A small arm at the front of a field rover pushes a probe into soil. Its base servo hangs in a holder, and this bracket ties the holder to the frame.

Datum: rover's centre line, middle of the front cross bar, tops of the bars.

- Two bars, each 25 mm wide, 33.5 mm apart. M4 screws come up from below: at -23 and +29 mm in the front bar, at -11 and +21 mm in the rear one.
- The holder's upright back face lies 27.5 mm ahead of the front bar's middle. Four M3 screws: at -25 and +19 mm, 30.5 and 40.5 mm up.
- At the rear bar, battery legs leave free only -22 to +32 mm. The battery's underside is 44 mm up and starts 4.5 mm ahead of the datum.
- Moment from the arm: 3.4 N m, nose down, when the probe is pulled out.
- Flexing here should move the probe, 140 mm ahead of the holder's face, less than 2 mm.
- Outdoors; one a year.

An upright face and a level one call for one bent plate. It is a laser-cut piece of 5052 with a single bend.

Stiffness sets the thickness. The moment bends 33.5 mm of wall and 25.5 mm of floor. In 4 mm sheet, 70 mm wide, that turns the holder by 0.0077 rad, which is 1.1 mm at the probe. In 3 mm it would be 2.5 mm, too much. Stress is only 18 MPa.

Screws in the front bar alone would let the foot rock, so the floor runs on as a tail to the rear bar. The tail is 50 mm wide, from -20 to +30 mm, which clears each battery leg by 2 mm.

The battery covers the floor, so nobody can hold a nut there. The four holes are 5.4 mm, for M4 clinch nuts, and the screws are turned from below. The wall is 47 mm high with rounded corners. It also has a 6 mm hole and two of 2.5 mm beside the holder.

The part in OpenSCAD (millimetres):

```openscad
/* Arm foot. A wall for the base servo's holder, and a floor on the front bar (SHELF_BAR in the names) whose tail runs on between the battery's legs to the rear bar.

The front is -y. The part's x and z start at the brief's datum, but y = 0 lies 236.5 mm behind it: the front bar's middle is at y = -236.5. */

$fn = 96;
eps = 0.01;

BAR = 25;  // angle and flat bar
BAR_T = 3;
BASE_Z = 148;
SHELF_FRONT = -249;
M3_HOLE = 3.2;
SHELF_BAR_Y = SHELF_FRONT + BAR / 2;
BATTERY_BAR_Y = -203;
DECK_Z = BASE_Z + 2 * BAR_T;  // top of the cross bars
SERVO_SHAFT = 10;
HORN_CIRCLE = 14;
HOLDER_BACK = 15;
HOLDER_PATTERN_Z = 11.5;
HOLDER_PATTERN_PITCH = 17;
SWING_AT = [-13, -279, 178];  // bottom of the base servo, on its shaft
FOOT_XS = [-32, 38];
FOOT_WALL_H = 47;
FOOT_T = 4;
FOOT_R = 6;
FOOT_TAIL_XS = [-20, 30];
FOOT_NUT_HOLE = 5.4;  // for M4 clinch nuts
FOOT_WALL_CORNER_R = 4;
FOOT_FLOOR_CORNER_R = 3;

FOOT_WALL_Y = SWING_AT[1] + HOLDER_BACK;
FOOT_SCREWS = [
    [-23, SHELF_BAR_Y], [29, SHELF_BAR_Y],
    [-11, BATTERY_BAR_Y], [21, BATTERY_BAR_Y]
];
FOOT_HOLDER_SCREWS = grid(
    [SWING_AT[0] + SERVO_SHAFT, SWING_AT[2] + HOLDER_PATTERN_Z - DECK_Z],
    2 * HOLDER_PATTERN_PITCH + HORN_CIRCLE / sqrt(2),
    HORN_CIRCLE / sqrt(2)
);

rear = SHELF_BAR_Y + BAR / 2;
tail = BATTERY_BAR_Y + BAR / 2;

// The corners of a rectangle.
function grid(centre, across, along) =
    [for (x = [-1, 1], y = [-1, 1]) centre + [x * across, y * along] / 2];

// A quarter circle's points, from one angle to another.
function arc(centre, r, from, to) =
    let (steps = $fn / 4)
    [for (i = [0:steps])
        let (a = from + (to - from) * i / steps)
        centre + r * [cos(a), sin(a)]];

// The section of the bent sheet, in y and z.
module section() {
    bend = [FOOT_WALL_Y + FOOT_T + FOOT_R, FOOT_T + FOOT_R];
    polygon(concat(
        [[FOOT_WALL_Y, FOOT_WALL_H + eps]],
        arc(bend, FOOT_R + FOOT_T, 180, 270),
        [[tail + eps, 0], [tail + eps, FOOT_T]],
        arc(bend, FOOT_R, 270, 180),
        [[FOOT_WALL_Y + FOOT_T, FOOT_WALL_H + eps]]
    ));
}

// The floor and its narrower tail, from above.
module plan() {
    r = FOOT_FLOOR_CORNER_R;
    polygon(concat(
        [[FOOT_XS[0], FOOT_WALL_Y - eps], [FOOT_XS[1], FOOT_WALL_Y - eps]],
        arc([FOOT_XS[1] - r, rear - r], r, 0, 90),
        arc([FOOT_TAIL_XS[1] + r, rear + r], r, 270, 180),
        arc([FOOT_TAIL_XS[1] - r, tail - r], r, 0, 90),
        arc([FOOT_TAIL_XS[0] + r, tail - r], r, 90, 180),
        arc([FOOT_TAIL_XS[0] - r, rear + r], r, 0, -90),
        arc([FOOT_XS[0] + r, rear - r], r, 90, 180)
    ));
}

// The wall from the front, in x and z.
module front() {
    r = FOOT_WALL_CORNER_R;
    polygon(concat(
        [[FOOT_XS[0], -eps], [FOOT_XS[1], -eps]],
        arc([FOOT_XS[1] - r, FOOT_WALL_H - r], r, 0, 90),
        arc([FOOT_XS[0] + r, FOOT_WALL_H - r], r, 90, 180)
    ));
}

module sheet() {
    intersection() {
        translate([FOOT_XS[0] - eps, 0, 0])
            rotate([90, 0, 90])
                linear_extrude(FOOT_XS[1] - FOOT_XS[0] + 2 * eps) section();
        translate([0, 0, -eps])
            linear_extrude(FOOT_WALL_H + 3 * eps) plan();
        translate([0, tail + 2 * eps, 0])
            rotate([90, 0, 0])
                linear_extrude(tail - FOOT_WALL_Y + 4 * eps) front();
    }
}

module floor_holes(spots, d) {
    for (p = spots)
        translate([p[0], p[1], -eps])
            cylinder(d = d, h = FOOT_T + 2 * eps);
}

// Holes through the wall; a spot gives x and z.
module wall_holes(spots, d) {
    for (p = spots)
        translate([p[0], FOOT_WALL_Y + FOOT_T + eps, p[1]])
            rotate([90, 0, 0])
                cylinder(d = d, h = FOOT_T + 2 * eps);
}

difference() {
    sheet();
    floor_holes(FOOT_SCREWS, FOOT_NUT_HOLE);
    wall_holes(FOOT_HOLDER_SCREWS, M3_HOLE);
    wall_holes([[30, 36]], 6);
    wall_holes([for (side = [-1, 1]) [30, 36 + side * HORN_CIRCLE / 2]], 2.5);
}
```
